A measuring arm swings on a fixed pin between two frame plates. This piece fills the gap on one side, so that the arm can't wander along the pin.

- Pin: 19.9 mm.
- Gap between the arm's face and the frame plate: 38 mm. Leave about 0.5 mm of play.
- The arm turns on a pressed-in bronze bush, 26 mm outside, flush with the arm's face. The bush must not creep out.
- The arm swings through 39°. Side push: about 0.3 kN.
- Wet bark and dirt. One a head, 150 a year.

A plain piece of tube does this job, so I saw it from S355 stock and zinc-plate it against the wet.

The length is 37.5 mm, the gap less the play. The bore is 21 mm, loose enough to slip over the pin with some dirt on it.

The outside diameter has to be more than the bush's 26 mm. At 30 mm the end face covers the bush and also rests on the steel round it, so it keeps the bush in and the arm in place. That leaves a wall of 4.5 mm and about 360 mm² of face, and 0.3 kN presses on it with less than 1 MPa.

The model, in CadQuery:

```python
"""Short spacer."""

import cadquery as cq

SPINE_IN = 76
GAUGE_ARM_X = 13
GAUGE_ARM_T = 25
GAUGE_SPACERS = {"long": SPINE_IN + GAUGE_ARM_X - 0.5, "short": SPINE_IN - GAUGE_ARM_X - GAUGE_ARM_T - 0.5}
SPACER_D, SPACER_WALL = 30, 4.5
d = SPACER_D
wall = SPACER_WALL
length = GAUGE_SPACERS["short"]

result = cq.Workplane("XY").circle(d / 2).circle(d / 2 - wall).extrude(length)
```
